A leather spur strap has a slit at each end, which is worked over a button and closes behind its head. This is that button. It also shows on a dress spur, so its face carries a flower in bright yellow on a dark ground.

- Strap: up to 5 mm thick; the slit suits a head of 14 to 16 mm and a neck of 6 to 7 mm.
- Carrier: a steel plate 1.5 mm thick with a 4.2 mm hole; the button stands on its outer face.
- The boot lies behind the plate, so whatever stands out there must be low and smooth, at most 2 mm.
- Load: 100 N across the neck, at worst right under the head.
- The strap must be able to swivel.
- Sweat and rain; 8,000 needed a year.

I cold head the button from C260 brass wire. At 8,000 a year that suits a plain turned shape, and brass gives the yellow when a dark plating is cut through. It is stress relieved before plating, because headed brass can crack in sweat.

The neck is 6.5 mm across and 5.5 mm long, so 5 mm leather turns freely. The head is 15 mm across, with a 0.8 mm rim and a 2.6 mm dome.

The neck's foot is a shoulder on the plate. The tail fills the 4.2 mm hole and is riveted to a low cone, 6.4 mm across and 1.2 mm high, toward the boot. With the strap under the head, the tail sees 100 N × 5.5 mm / 7.3 mm³ = 75 MPa.

The flower is a ring and five petals, each of three rays and two crescents. A 1.5 mm ball cutter reaches all of it from the front, no deeper than 0.35 mm.

CAD program (FreeCAD, mm):

```python
"""Button."""

from math import cos, degrees, radians, sin, sqrt
import FreeCAD as App
import Part
from FreeCAD import Vector

HANGER_T = 1.5
HANGER_HOLE = 4.2
HEAD_D, RIM_H, DOME_H = 15, 0.8, 2.6
DOME_R = (HEAD_D**2 / 4 + DOME_H**2) / (2 * DOME_H)
NECK_D, NECK_H = 6.5, 5.5  # takes the slit of a spur strap
BUTTON_H = NECK_H + RIM_H + DOME_H
TAIL_D, SET_D, SET_H, SET_RIM = 4, 6.4, 1.2, 0.3  # the tail fills its hole and is riveted to a low cone toward the boot
SET_TAIL = [(0, -HANGER_T - SET_H), (TAIL_D / 2, -HANGER_T - SET_H), (SET_D / 2, -HANGER_T - SET_RIM),
            (SET_D / 2, -HANGER_T), (HANGER_HOLE / 2, -HANGER_T), (HANGER_HOLE / 2, 0)]
FLOWER_GRAVER_D, PETALS = 1.5, 5
FLOWER_RING = (1.2, 0, 0.35)
RAYS = [[(2.6, angle, -0.05), (4.1, angle, 0.2), (5.6, angle, -0.05)] for angle in (-17, 0, 17)]
CRESCENTS = [[(4.3, 32 * hand, -0.1), (6.1, 23 * hand, 0.3), (6.6, 2 * hand, -0.1)] for hand in (-1, 1)]


def graver_cut(path, diameter):
    """What a ball graver sweeps along an arc that starts and ends in the air."""
    start = path.FirstParameter
    circle = Part.Circle(path.valueAt(start), path.tangentAt(start), diameter / 2)
    circle.XAxis = Vector(0, 0, 1)  # keeps the seam on top, out of the groove
    disc = Part.Face(Part.Wire([circle.toShape()]))
    return disc.revolve(path.Curve.Center, path.Curve.Axis, degrees(path.LastParameter - start))


def on_dome(radius, angle, depth):
    """Centre of the ball graver when it is `depth` into the button's dome."""
    a = radians(angle)
    outward = Vector(radius * cos(a), radius * sin(a), sqrt(DOME_R**2 - radius**2)).normalize()
    return Vector(0, 0, BUTTON_H - DOME_R) + outward * (DOME_R + FLOWER_GRAVER_D / 2 - depth)


def petal_paths():
    return [Part.Arc(*[on_dome(*spot) for spot in cut]).toShape() for cut in RAYS + CRESCENTS]


def button_side(tail):
    """(radius, z) from the end of the tail to the edge of the dome."""
    return [*tail, (NECK_D / 2, 0), (NECK_D / 2, NECK_H), (HEAD_D / 2, NECK_H), (HEAD_D / 2, NECK_H + RIM_H)]


tail = SET_TAIL

side = [Vector(x, 0, z) for x, z in button_side(tail)]
top = Vector(0, 0, BUTTON_H)
dome_mid = Vector(HEAD_D / 4, 0, BUTTON_H - DOME_R + sqrt(DOME_R**2 - (HEAD_D / 4) ** 2))
dome = Part.Arc(side[-1], dome_mid, top).toShape()
profile = Part.Wire(Part.makePolygon([top, *side]).Edges + [dome])
button = Part.Face(profile).revolve(Vector(0, 0, 0), Vector(0, 0, 1), 360)

ring = on_dome(*FLOWER_RING)
button = button.cut(Part.makeTorus(ring.x, FLOWER_GRAVER_D / 2, Vector(0, 0, ring.z)))

for cut in [graver_cut(path, FLOWER_GRAVER_D) for path in petal_paths()]:
    for i in range(PETALS):
        button = button.cut(cut.rotated(Vector(0, 0, 0), Vector(0, 0, 1), i * 360 / PETALS))

result = button
Part.show(result)
```
